At the rear of a switchgear lineup, two removable M20 eye bolts take the slings. The roof and side frames are only 3 mm sheet, so this part must give each eye bolt its thread and pass the pull into the end side frame.

- Position: under the roof plate, against the side frame's inner face. The bolt's axis is upright, 20 mm from that face, and comes through a 22 mm hole in the roof.
- Pull: 15.7 kN upward, if two diagonal slings carry the whole 3200 kg (3200 × 9.81/2). A spreader beam keeps the slings upright.
- Room: at one end a conduit nut begins 37 mm behind the axis. At the other a resistor stands 76 mm from the frame's face.
- Indoor air. Two a lineup, 400 a year.

A thread in the 3 mm roof would have 3/2.5 = 1.2 turns, far too few for 15.7 kN. A solid block gives the bolt enough thread and the frame enough weld.

It is 40 mm square S235 bar, sawn 120 mm long, tapped and welded to the side frame. With one side on the frame, the middle of a 40 mm bar lies 20 mm out, just where the roof's hole is.

- **Thread:** M20, 40 mm deep. Two diameters suit mild steel, which is softer than the bolt. 10 mm of wall remains at the thinnest place.
- **Length:** the pull acts 20 mm from the frame and tries to tip the block off it. Over 120 mm of weld, with a lever of about 80 mm, this gives 15.7 × 20/80 = 3.9 kN at the ends. A block only as long as its thread would pull three times as hard on the thin sheet.
- **Eye bolt:** a common forged M20 eye bolt (DIN 580) is rated for only 1.2 t straight up, and the pull here is 3.2/2 = 1.6 t, a third more. It fits the thread, but must not be used for this lift. So two high-tensile M20 eye bolts, marked for at least 1.6 t, go out with each lineup. Their thread is the same, and the block takes them as it is.

The lift itself is still to be tested.

CAD program (build123d, mm):

```python
"""Lifting block. Welded into the top rear corner of each end, for a high-tensile eye bolt M20, marked for at least 1.6 t; its top is z = 0"""

from build123d import *

EYE_THREAD = 20
EYE_BLOCK = 40
EYE_BLOCK_H = 120
DOWN = (Align.CENTER, Align.CENTER, Align.MAX)
CUT = Mode.SUBTRACT


def level(z=0):
    """Sketch in (x, y); extrudes upward."""
    return Plane.XY.offset(z)


def discs(d, points, mode=Mode.ADD):
    with Locations(*points):
        Circle(d / 2, mode=mode)


def drill(plane, d, points, depth):
    """Holes from this plane, along its normal or (negative depth) against it."""
    with BuildSketch(plane) as pattern:
        discs(d, points)
    extrude(pattern.sketch, amount=depth, mode=CUT)


ORIGIN = [(0, 0)]

with BuildPart() as part:
    Box(EYE_BLOCK, EYE_BLOCK, EYE_BLOCK_H, align=DOWN)
    drill(level(), EYE_THREAD, ORIGIN, -2 * EYE_THREAD)

result = part.part
```
